Between the two wheels of each track a pool robot has an open gap, and this panel closes it. Datum: the point on the chassis' side midway between the axles; u along, v up, z outward, mm.

Two chassis posts at u 0, v ±46 end at z 20. They are 8.4 across at the tip and take 4.2 × 16 thread-forming screws with 8 mm heads. The wheel covers turn at u ±97.5 with a radius of 69. The track's band runs past at v ±71, and its teeth reach out to z 38.5. Soft caps with 9.5 mm plugs hide the screws. In water the robot rubs along walls with no more than 5 N. The panel must come off to change a track. Sunlight, chlorine, 60,000 a year.

The panel has to lie outside the track's teeth but inside its loop. A 2.5 mm plate at z 39.5 clears the teeth by 1 mm, and at 140.6 mm high it clears the band by 0.7 mm above and below. Its ends are hollowed to a radius of 70.3 mm, which leaves an even 1.3 mm round the turning covers.

The posts end 19.5 mm behind the plate. Two bosses reach back to them and fit over their tips by 2 mm, which places the panel before the screws go in. Each screw head sits at the bottom of a 9 mm well on a 3 mm floor, so 13 mm of a 16 mm screw is left for the post. The caps press into the same wells. A rib joins the bosses.

ASA is injection moulded in plain colour and needs no paint; the cavity forms the wells. Two raised brows stand along the upper edge.

The model, in build123d:

```python
"""Side panel."""

import math
from build123d import *

WALL, DRAFT, FINE = 2.5, 1.0, 0.55  # usual wall; draft of walls, and of ribs and bores
CLEAR = {2.9: 3.4, 3.5: 4.2, 4.2: 4.9}
PITCH = 13
RUN_PITCHES = 15
WHEEL_Y = PITCH * RUN_PITCHES / 2
COVER_Z = 39.5
PANEL_R, PANEL_END, PANEL_POSTS, PANEL_POST_L = 70.3, 64, (-46, 46), 20


def lean(height, draft=FINE):
    return abs(height) * math.tan(math.radians(draft))


def outline(corners, grow=0.0, z=0.0):
    """A closed wire through corners (u, v) or (u, v, radius), moved outward by grow."""
    points = [Vector(c[0], c[1], z) for c in corners]
    hand = math.copysign(1, sum(a.X * b.Y - a.Y * b.X for a, b in zip(points, points[1:] + points[:1])))
    bends = []
    for k, corner in enumerate(corners):
        come, go = (points[k] - points[k - 1]).normalized(), (points[(k + 1) % len(points)] - points[k]).normalized()
        turn = math.atan2(come.cross(go).Z, come.dot(go))
        at = points[k] + Vector(come.Y + go.Y, -come.X - go.X) * (hand * grow / (1 + come.dot(go)))
        if len(corner) > 2 and corner[2]:
            radius = max(corner[2] + grow * math.copysign(1, turn * hand), 0.3)
            leg = radius * math.tan(abs(turn) / 2)
            bends.append((at - come * leg, at + (go - come).normalized() * radius * (1 / math.cos(turn / 2) - 1), at + go * leg))
        else:
            bends.append((at,))
    edges = []
    for bend, after in zip(bends, bends[1:] + bends[:1]):
        if len(bend) > 1:
            edges.append(Edge.make_three_point_arc(*bend))
        edges.append(Edge.make_line(bend[-1], after[0]))
    return Wire(edges)


def stack(corners, rows, on=Plane.XY):
    """A solid through one outline at several heights: rows of (z, grow)."""
    wires = [on * outline(corners, grow, z) for z, grow in rows]
    sides = [Face(Wire.make_polygon([a @ 0, a @ 1, b @ 1, b @ 0])) if a.geom_type == GeomType.LINE else Face.make_surface_from_curves(a, b)
             for low, high in zip(wires, wires[1:]) for a, b in zip(low.edges(), high.edges())]
    return Solid(Shell([Face(wires[0]), *sides, Face(wires[-1])]))


def taper(corners, z0, z1, draft=DRAFT, grow=0.0, on=Plane.XY):
    """An outline drawn from z0 to z1, narrowing by the draft."""
    if not draft:
        return Solid.extrude(Face(on * outline(corners, grow, z0)), on.z_dir * (z1 - z0))
    return stack(corners, [(z0, grow), (z1, grow - lean(z1 - z0, draft))], on)


def post(u, v, d, z0, z1, draft=FINE, on=Plane.XY):
    """A round boss, or the core pin of a hole, d across at z0."""
    foot = Plane(on.from_local_coords((u, v, z0)), x_dir=on.x_dir, z_dir=on.z_dir * math.copysign(1, z1 - z0))
    return Solid.make_cone(d / 2, d / 2 - lean(z1 - z0, draft), abs(z1 - z0), foot) if draft else Solid.make_cylinder(d / 2, abs(z1 - z0), foot)


def pin(u, v, d, z0, z1, on=Plane.XY):
    return post(u, v, d, z0, z1, 0, on)


def rib(a, b, thick, z0, z1, draft=FINE, on=Plane.XY):
    """A rib from a to b, thick at z0."""
    a, b = Vector(*a), Vector(*b)
    side = Vector(0, 0, 1).cross(b - a).normalized() * (thick / 2)
    return taper([(p.X, p.Y) for p in (a - side, b - side, b + side, a + side)], z0, z1, draft, on=on)


def pair(*solids):
    return [s for one in solids for s in (one, one.mirror(Plane.YZ))]


z, top = COVER_Z, COVER_Z + WALL
with BuildPart() as panel:
    with BuildSketch(Plane.XY.offset(z)):
        RectangleRounded(2 * PANEL_END, 2 * PANEL_R, 2)
        with GridLocations(2 * WHEEL_Y, 1, 2, 1):
            Circle(PANEL_R, mode=Mode.SUBTRACT)
    extrude(amount=WALL)
    brow = [(20, top - 1), (PANEL_END - 1, top - 1), (PANEL_END - 1.5, top + 5.5, 1.5), (36, top + 5, 20), (20, top + 0.3)]
    add(pair(taper(brow, -PANEL_R, 5 - PANEL_R, 0, on=Plane.XZ) & rib((0, PANEL_R - 2.2), (70, PANEL_R - 2.2), 3.6, top - 1, top + 6)))
    add([post(0, v, 13.6, z, PANEL_POST_L - 2) for v in PANEL_POSTS] + [rib((0, PANEL_POSTS[0] + 6), (0, PANEL_POSTS[1] - 6), 1.5, z, z - 7)])
    for v in PANEL_POSTS:
        add([post(0, v, 9, top, PANEL_POST_L + 3), pin(0, v, CLEAR[4.2], 0, top), pin(0, v, 8.8, 0, PANEL_POST_L)], mode=Mode.SUBTRACT)

result = panel.part
```
